Backbone of a robot's scrubbing head. It spans the wet roller, wets it and catches the water wrung from it. Datum: the floor under the roller's axis; (rearward, up) in mm.
- Roller: 60 diameter, 350 long, axis at (0, 30), pressed down with 45 N.
- End plates, 352 apart: M4 screws at (-27.5, 61) and (20, 63).
- Lift: three M4 screws from below, 11.5 rearward, at the middle and 110 to each side.
- Wiper strip: 1.21 thick, from 18.5 to 28.5 rearward, underside 51 up.
- Water in and out through 4.5 mm stems, at opposite ends. The outlet's stem dips from the roof to 2 mm above the gutter's floor, and a pump draws through it.
- The end plates stop at 30 rearward, short of the gutter. A rubber plug 4 thick closes it at the outlet's end, and the thick end of a pull-out dirt tray at the other.
- A track of 30 radius turns ahead, its axle at (-66, 30).
- Ceiling at 84, less 12 of lift. Casters behind it swing as near as 53 rearward.
- Even wetting over the full width; detergent.
- 2,000 a year.

Nearly everything here runs the full width unchanged, which suits an extrusion: 6063-T6, sawn to 352 mm and anodised black against the detergent.

One section holds it all. A slot 1.5 mm high takes the wiper strip with 0.3 mm for adhesive. Behind it lies a gutter 10.5 mm wide, and below that a 3.3 mm spray channel. Eleven drilled 0.6 mm jets, 32 mm apart, run from the channel toward the roller's axis. The outermost stand 160 mm from the middle and serve 31 mm each, nearly the same as the others. At 30 mm apart they would stop 25 mm short of the roller's ends: each end jet would serve 40 mm where the others serve 30, and the ends would get a quarter less water. Two more 3.3 mm channels are tapped M4 at their ends for the end plates, and the spray channel is tapped too, for plugs.

The top is 68 mm up, which leaves 4 mm to the ceiling when lifted. Between its thicker ribs the roof is 2.5 mm, and a spine about 6 mm thick carries the three lift screws, whose heads sink into it from below. The front wall stops at 52 mm, because lower down the tracks would pass only 1.5 mm ahead of it.

The part in FreeCAD (millimetres):

```python
"""Wet hood."""

import FreeCAD as App
import Part
from FreeCAD import Vector

SLAB_Y = 53.5  # line of the lift screws; this and WET_Y, the roller's axis, count rearward from the robot's middle
WET_Y = 42
WET_Z = 30
WET_HOOD_HALF = 176
WET_HOOD_Z = 68
SCREW_PORTS, SPRAY_PORT, GUTTER, BARB_X, ROD_X = ((-27.5, 61), (20, 63)), (36.5, 37), (31, 41.5, 42), 166, 110  # gutter: front, rear, floor
JETS, JET_D = range(-160, 161, 32), 0.6
SIDES = (1, -1)
X, Y, Z = Vector(1, 0, 0), Vector(0, 1, 0), Vector(0, 0, 1)


def posts(spots, d, depth, way):
    """Round posts that start at the spots and run along way."""
    return [Part.makeCylinder(d / 2, depth, Vector(*p), way) for p in spots]


BLADE_Z = 51
BLADE_T = 1.21
BLADE_PLAY = 0.3
BLADE_Y1 = 28.5
GUTTER_Y, GUTTER_LIP, WET_HOOD_BACK = (GUTTER[0] + GUTTER[1]) / 2, 53.7, GUTTER[1] + 2


def wet_hood_section():
    """Arch with a spine, the blade's slot, and the gutter over the spray channel. The front wall ends above the place where the tracks come nearest."""
    (front, rear, floor), slot, top = GUTTER, BLADE_Z + BLADE_T + BLADE_PLAY, WET_HOOD_Z
    return [(-34.5, 52), (-32, 52), (-32, 55.5), (-29, 57), (-24, 57), (-22, 62), (-18, top - 2.5), (-2, top - 2.5), (2, 62.5), (13, 62), (16, 59), (24, 59), (27, top - 2.5), (rear, top - 2.5), (rear, floor), (front, floor),
            (front, GUTTER_LIP), (BLADE_Y1, GUTTER_LIP), (24.8, slot + 0.8), (24.8, slot), (BLADE_Y1, slot), (BLADE_Y1, BLADE_Z), (24.8, BLADE_Z), (24.8, 49.5), (28, 46), (29.5, 41), (31.3, 34), (33, 32),
            (WET_HOOD_BACK, 32), (WET_HOOD_BACK, top - 1), (WET_HOOD_BACK - 1, top), (-31.5, top), (-34.5, top - 3)]


def jet_way():
    """Direction from the spray channel to the roller's axis."""
    return Vector(0, -SPRAY_PORT[0], WET_Z - SPRAY_PORT[1])


def lift_screws(z): return [(x, SLAB_Y - WET_Y, z) for x in (-ROD_X, 0, ROD_X)]


LIFT_SEAT_Z, SPRAY_X = WET_HOOD_Z - 3.3, -164


def make_wet_hood():
    points = [Vector(-WET_HOOD_HALF, y, z) for y, z in wet_hood_section()]
    hood = Part.Face(Part.makePolygon(points + points[:1])).extrude(X * (2 * WET_HOOD_HALF))
    ports = [SPRAY_PORT, *SCREW_PORTS]
    hood = hood.cut(posts([(-WET_HOOD_HALF, y, z) for y, z in ports], 3.3, 2 * WET_HOOD_HALF, X))
    for s in SIDES:
        hood = hood.cut(posts([(s * WET_HOOD_HALF, y, z) for y, z in ports], 4, 9, X * -s))  # M4; set screws with thread sealant plug the spray channel
    hood = hood.cut(posts([(x, *SPRAY_PORT) for x in JETS], JET_D, 8, jet_way()))
    hood = hood.cut(posts([(SPRAY_X, WET_HOOD_BACK, SPRAY_PORT[1])], 4.5, WET_HOOD_BACK - SPRAY_PORT[0], -Y))
    hood = hood.cut(posts([(BARB_X, GUTTER_Y, WET_HOOD_Z)], 4.5, 3, -Z))
    hood = hood.cut(posts(lift_screws(WET_HOOD_Z), 4.5, 8, -Z))
    hood = hood.cut(posts(lift_screws(LIFT_SEAT_Z), 8.2, 5, -Z))
    return hood.removeSplitter()


result = make_wet_hood()
Part.show(result)
```
